A ball nut drives a sliding block inside a leg-exercise machine, and the block pushes a hinged blade. Design the block. The datum is the screw axis; lengths count from the blade's pivot, positive toward the hip end.

- Ball nut: 28 mm diameter, 40 mm long, from −5 to 35 mm, with a 4 mm keyway on top that can be reached at 25 mm. The screw is 16 mm.
- Nut retaining plate against the face at 35 mm, with four M4 screws at ±15.5 mm across and ±11.5 mm in height.
- Blade: 4 mm thick, with an eye of 8 mm radius on an 8 mm pin, 23 mm above the axis. It swings through about 63°.
- Two guide shoes on flat sides 40 mm apart, each with M3 screws at 0.5 and 24.5 mm, 14 mm above the axis.
- A 16 mm rubber buffer meets the block at −10 mm, centred 20 mm above the axis.
- Room: 17 mm below the axis, 33 mm above.
- Peak force 660 N at the pin. 1,000 a year.

The nut bore, the pin hole and the shoe faces must be true to each other, so one block is milled from 6061-T6. At 1,000 a year it needs no casting tool.

The block is 45 mm long and 40 mm wide, which leaves 6 mm beside the 28 mm bore. The bore stops 5 mm short of the foot-end face. That wall has an 18 mm hole for the screw and takes the nut's push one way; the retaining plate takes it the other way. A set screw from the deck enters the keyway and stops the nut from turning.

Above the deck stands a fork 24 mm wide with a 4.4 mm gap for the blade. Its two cheeks, 9.8 mm each, hold the pressed pin: 660 N / (2 x 9.8 x 8) = 4.2 MPa. The fork's front face also meets the buffer. The gap runs down to clear the blade's eye and leaves 0.8 mm over the nut bore, where nothing bears.

The part in build123d (millimetres):

```python
"""Carriage. x counts from the blade's pivot toward the hip end; the screw axis lies at z = 30."""

from math import radians, sin, tan
from build123d import *

SIDES = (-1, 1)
X, Y, Z = Vector(1, 0, 0), Vector(0, 1, 0), Vector(0, 0, 1)
PRESS = 0.02
PITCH = {3: 0.5, 4: 0.7, 5: 0.8, 6: 1.0, 8: 0.75}  # M8 is a fine thread, the others are coarse
CARRIAGE_PIN_Z = 53
SCREW_Z = 30
NUT_D, NUT_LENGTH, NUT_FROM = 28, 40, -5  # cylindrical ball nut 16 x 5, keyway 4 x 20
CARRIAGE_FRONT, CARRIAGE_HALF, CARRIAGE_BOTTOM, CARRIAGE_DECK, CARRIAGE_TOP = -10, 20, 13.5, 48, 62
CARRIAGE_BACK = NUT_FROM + NUT_LENGTH
SCREW_CLEAR_D = 18
FORK_GAP = 4.4
NUT_KEY_X = 25
NUT_PLATE_HOLES = [(y, SCREW_Z + z) for y in (-15.5, 15.5) for z in (-11.5, 11.5)]
SHOE_SCREWS, SHOE_SCREW_Z = (0.5, 24.5), 44
PIVOT_D = 8
BLADE_EYE_R = 8


def rounded(corners, closed=True):
    """Edges through (x, y) or (x, y, radius) corners."""
    points, runs = [Vector(*c[:2]) for c in corners], []
    for k, (corner, p) in enumerate(zip(corners, points)):
        if len(corner) < 3:
            runs.append([p])
            continue
        a, b = (points[k - 1] - p).normalized(), (points[(k + 1) % len(points)] - p).normalized()
        half = radians(a.get_angle(b)) / 2
        leg = corner[2] / tan(half)
        runs.append([p + a * leg, p + (a + b).normalized() * (corner[2] / sin(half) - corner[2]), p + b * leg])
    edges = []
    for k, run in enumerate(runs):
        edges += [Edge.make_three_point_arc(*run)] if len(run) > 1 else []
        following = runs[(k + 1) % len(runs)][0]
        if (closed or k < len(runs) - 1) and (following - run[-1]).length > 1e-6:
            edges.append(Edge.make_line(run[-1], following))
    return edges


def outline(corners, inset=0):
    wire = Wire(rounded(corners))
    return Face(wire.offset_2d(-inset, kind=Kind.INTERSECTION) if inset else wire)


def mirrored(half):
    """Corners of one half, followed by their images across the sketch's y axis."""
    return [*half, *((-c[0], *c[1:]) for c in reversed(half) if c[0])]


def prism(plane, corners, amount, both=False, mode=Mode.ADD, inset=0):
    extrude(plane * outline(corners, inset), amount, dir=plane.z_dir, both=both, mode=mode)


def hole(at, along, d, depth, kind="drill"):
    """kind: drill, ream, tap (through) or blind tap; a thread is drawn at its major diameter."""
    return {"at": Vector(at), "along": Vector(along), "d": d, "depth": depth, "kind": kind}


def drill(holes):
    tools = [Solid.make_cylinder(h["d"] / 2, h["depth"], Plane(h["at"], z_dir=h["along"])) for h in holes]
    tools += [Solid.make_cylinder((h["d"] - PITCH[h["d"]]) / 2, h["depth"] + 3 * PITCH[h["d"]], Plane(h["at"], z_dir=h["along"])) for h in holes if h["kind"] == "blind tap"]
    if tools:
        add(tools, mode=Mode.SUBTRACT)


def box_corners(x0, x1, y0, y1, *r):
    return [(x0, y0, *r), (x1, y0, *r), (x1, y1, *r), (x0, y1, *r)]


CARRIAGE_SIDE = [(CARRIAGE_FRONT, CARRIAGE_BOTTOM), (CARRIAGE_BACK, CARRIAGE_BOTTOM), (CARRIAGE_BACK, CARRIAGE_DECK), (-CARRIAGE_FRONT, CARRIAGE_DECK), (-CARRIAGE_FRONT, CARRIAGE_TOP), (CARRIAGE_FRONT, CARRIAGE_TOP)]
FORK_FLOOR, FORK_HALF, FORK_END = CARRIAGE_PIN_Z - BLADE_EYE_R - 0.2, 12, 14
CARRIAGE_END_HOLES = [hole((CARRIAGE_BACK, y, z), -X, 4, 7, "blind tap") for y, z in NUT_PLATE_HOLES]
CARRIAGE_HOLES = [hole((0, -FORK_HALF, CARRIAGE_PIN_Z), Y, PIVOT_D - PRESS, 2 * FORK_HALF, "ream"), hole((NUT_KEY_X, 0, CARRIAGE_DECK), -Z, 4, 5, "tap")]
CARRIAGE_HOLES += [hole((x, s * CARRIAGE_HALF, SHOE_SCREW_Z), Y * -s, 3, 6, "blind tap") for s in SIDES for x in SHOE_SCREWS]

with BuildPart() as p:
    prism(Plane.XZ, CARRIAGE_SIDE, CARRIAGE_HALF, both=True)
    prism(Plane.YZ, mirrored([(CARRIAGE_HALF, 0), (CARRIAGE_HALF, CARRIAGE_DECK), (FORK_HALF, CARRIAGE_DECK), (FORK_HALF, CARRIAGE_TOP), (FORK_GAP / 2, CARRIAGE_TOP), (FORK_GAP / 2, CARRIAGE_DECK)]), NUT_LENGTH, both=True, mode=Mode.INTERSECT)
    prism(Plane.XY.offset(FORK_FLOOR), box_corners(CARRIAGE_FRONT - 5, FORK_END, -FORK_GAP / 2, FORK_GAP / 2, FORK_GAP / 2), 10, mode=Mode.SUBTRACT)
    drill([hole((CARRIAGE_BACK, 0, SCREW_Z), -X, d, depth) for d, depth in ((NUT_D, NUT_LENGTH), (SCREW_CLEAR_D, 50))] + CARRIAGE_END_HOLES + CARRIAGE_HOLES)

result = p.part
```
